A drone's landing strut is gripped by a two-piece clamp where it passes the battery floor. You are designing the outer piece. Datum: the strut's axis at the clamp's mid-height, x outward.

The strut is a carbon tube, 20 mm outside, and leans 19° from upright, its lower end outward. The inner piece is 7 mm high. It has two M3 threads along x, 15.5 mm to either side of the axis, and its joint face is at x -0.5.

In a hard landing the strut is driven outward with up to 600 N. The tube must be held firmly but not crushed at an edge. Grass and mud get in. We build 200 aircraft a year with four struts each, so 800 pieces.

The landing load pushes the strut straight into this piece, and its two screws hold it back: 300 N each, about 60 MPa in an M3. A milled piece of 6061-T6 is ample.

The bore is cut at the strut's own 19°, at the full 20 mm. A bore square to the faces would touch the tube only at its edges and bite into the carbon.

The height is 7 mm, to match the inner piece. Round the tube the outside has a 13.5 mm radius. Because the bore leans, the wall thins to 1.7 mm at one rim, and that is the thinnest place. Flat ears, 6 mm thick and 38 mm over both ends, carry 3.2 mm clearance holes, with 2 mm radii where they meet the round part. The joint face starts at x 0.5, which leaves a 1 mm gap to pull up on the tube.

The model, in CadQuery:

```python
"""Clamp cap."""

import cadquery as cq

CLEAR = {2.5: 2.7, 3: 3.2}
SLIT = 1
CORNER_R = 2  # milled inside corners
SPLAY = 19
STRUT_D = 20
RING_D, RING_T, RING_EAR_T, RING_SPAN, RING_SCREWS = 27, 7, 6, 38, 31

hole = CLEAR[3]
ear_x = SLIT / 2 + RING_EAR_T

half = (
    cq.Workplane("XY")
    .circle(RING_D / 2)
    .extrude(RING_T / 2, both=True)
    .union(cq.Workplane("XY").box(2 * ear_x, RING_SPAN, RING_T))
    # the corners between ring and ears
    .edges("|Z")
    .edges(cq.selectors.BoxSelector((ear_x - 0.5, -RING_D / 2, -1), (ear_x + 0.5, RING_D / 2, 1)))
    .fillet(CORNER_R)
    .intersect(
        cq.Workplane("XY", origin=(SLIT / 2, 0, 0))
        .box(RING_D, 2 * RING_SPAN, 2 * RING_T, centered=(False, True, True))
    )
)

strut = (
    cq.Workplane("XY")
    .circle(STRUT_D / 2)
    .extrude(RING_D / 2, both=True)
    .rotate((0, 0, 0), (0, 1, 0), -SPLAY)
)
screws = (
    cq.Workplane("YZ")
    .rarray(RING_SCREWS, 1, 2, 1)
    .circle(hole / 2)
    .extrude(RING_D)
)

result = half.cut(strut).cut(screws)
```
